- A circuit board sits in a machine base that is open to the floor, where spray gets in. This part keeps it dry.
- Datum: the middle of the board, on the flat metal plate that carries it. The plate has four M4 threads on 76 × 110 mm, 4.76 mm deep, and a 1 mm rubber gasket lies on it.
- The board is 120 × 90 mm. Its upper face is 11.6 mm above the plate, and its sockets and plugs need up to 28 mm more.
- Seven cables leave straight up, at x -32, -5 and 22 with y -34 and -7, and at (48, -20).
- Each cable's plug must pass through, and a bought split grommet for a 21 mm hole in a 3 mm wall then closes round the cable.
- Technicians remove it to reach the board. It carries no load beyond the pull of the cables.
- Make 100 a year.

A mould wouldn't pay at 100 a year, so the box is printed in nylon powder (PA12). That gives the tub, flange and cable holes in one piece.

Inside it measures 123 × 93 × 40 mm. The board has 1.5 mm of room all round, and about 29 mm is left above it for plugs. The walls are 3 mm thick, as the grommets require. The seven 21 mm holes keep at least 6 mm of wall between them.

The flange is 131 × 120 mm, wide on the two long sides where the screws are and only 4 mm wide beside the room at the short ends. It is 7 mm thick, so that it presses the gasket between screws that stand up to 110 mm apart. An M4 × 12 screw then reaches about 4 mm into the plate without coming out at the front.

CAD program (build123d, mm):

```python
"""Board box. Seals the resolver board off from the base, which is open to the floor and drains there.
z = 0 is the flange's face on the gasket, 0.8 mm above the plate once the gasket is squeezed."""

from dataclasses import dataclass
from build123d import *

PITCH = {3: 0.5, 4: 0.7, 5: 0.8, 6: 1, 6.35: 1.27, 8: 1.25, 10: 1.5, 12: 1.75, 18: 1.5, 20: 2.5}
CLEARANCE = {3: 3.4, 4: 4.5, 5: 5.5, 6: 6.6, 8: 9, 10: 11, 12: 13.5, 20: 22}
HEAD = {3: 5.5, 4: 7, 5: 8.5, 6: 10, 8: 13, 10: 16, 12: 18}
X, Y, Z = Vector(1, 0, 0), Vector(0, 1, 0), Vector(0, 0, 1)
UNDER = (Align.CENTER, Align.CENTER, Align.MAX)


def facing(normal, x=0, y=0, z=0):
    """The plane through a point that looks along a normal; its x is the piece's x, or its y on a plane across x."""
    return Plane((x, y, z), Y if abs(normal.X) > 0.99 else X, normal)


def grid_of(width, height, centre=(0, 0)):
    return tuple((centre[0] + i * width / 2, centre[1] + j * height / 2) for i, j in ((1, 1), (-1, 1), (-1, -1), (1, -1)))


@dataclass(frozen=True)
class Holes:
    """A pattern of holes that go into a plane. thread: its depth; sink: a counterbore's diameter and depth; cone: a 90 degree countersink's diameter."""
    plane: Plane
    points: tuple
    d: float
    depth: float
    thread: float = 0
    sink: tuple = ()
    reamed: bool = False
    fine: float = 0
    cone: float = 0

    @property
    def pitch(self):
        return self.fine or PITCH[self.d]

    @property
    def drill(self):
        return round(self.d - self.pitch + 0.01, 1) if self.thread else self.d

    def cut(self):
        for d, depth in ((self.drill, self.depth), (self.d, self.thread), self.sink or (0, 0)):
            if depth:
                with Locations(*self.places()):
                    Cylinder(d / 2, depth, align=UNDER, mode=Mode.SUBTRACT)
        if self.cone:
            with Locations(*self.places()):
                Cone(self.d / 2, self.cone / 2, (self.cone - self.d) / 2, align=UNDER, mode=Mode.SUBTRACT)

    def places(self, down=0):
        return [self.plane.location * Pos(x, y, -down) for x, y in self.points]

    def threads(self):
        return [{"male": False, "d": self.d, "pitch": self.pitch, "from": tuple(a.position), "to": tuple(b.position)}
                for a, b in zip(self.places(), self.places(self.thread))]


def passing(plane, points, screw, depth, sunk=0):
    """Clearance holes for cap screws, counterbored if sunk."""
    return Holes(plane, points, CLEARANCE[screw], depth, sink=(HEAD[screw] + (0.5 if screw < 6 else 1), sunk) if sunk else ())


@dataclass(frozen=True)
class Pocket:
    """A pocket with round corners, cut from the plane along its normal."""
    plane: Plane
    length: float
    width: float
    radius: float
    height: float

    def cut(self):
        with BuildSketch(self.plane) as floor:
            RectangleRounded(self.length, self.width, self.radius)
        extrude(floor.sketch, self.height, mode=Mode.SUBTRACT)


def plate(length, width, thickness, corner, cuts=None):
    """A plate with round corners that stands on z = 0, with what is cut into it."""
    with BuildPart() as part:
        with BuildSketch():
            RectangleRounded(length, width, corner)
        extrude(amount=thickness)
        for feature in (cuts or {}).values():
            feature.cut()
    return part.part


RESOLVER_SOCKETS = [*((x, y) for y in (-34, -7) for x in (-32, -5, 22)), (48, -20)]
BOARD_BOX, BOARD_BOX_WALL, BOARD_BOX_FLANGE = (123, 93, 40), 3, (131, 120, 7)  # inside
BOARD_BOX_POINTS, BOARD_BOX_HOLE = grid_of(76, 110), 21  # the plugs pass the holes, and split grommets close them


def box_flange(thickness):
    return plate(*BOARD_BOX_FLANGE[:2], thickness, 6, {"window": Pocket(Plane.XY, *BOARD_BOX[:2], 3, thickness), "screws": passing(facing(-Z), BOARD_BOX_POINTS, 4, thickness)})


(length, width, depth), wall = BOARD_BOX, BOARD_BOX_WALL
with BuildPart() as part:
    add(plate(length + 2 * wall, width + 2 * wall, depth + wall, 3 + wall, {"room": Pocket(Plane.XY, length, width, 3, depth)}))
    add(box_flange(BOARD_BOX_FLANGE[2]))
    Holes(facing(Z, z=depth + wall), RESOLVER_SOCKETS, BOARD_BOX_HOLE, wall).cut()

result = part.part
```
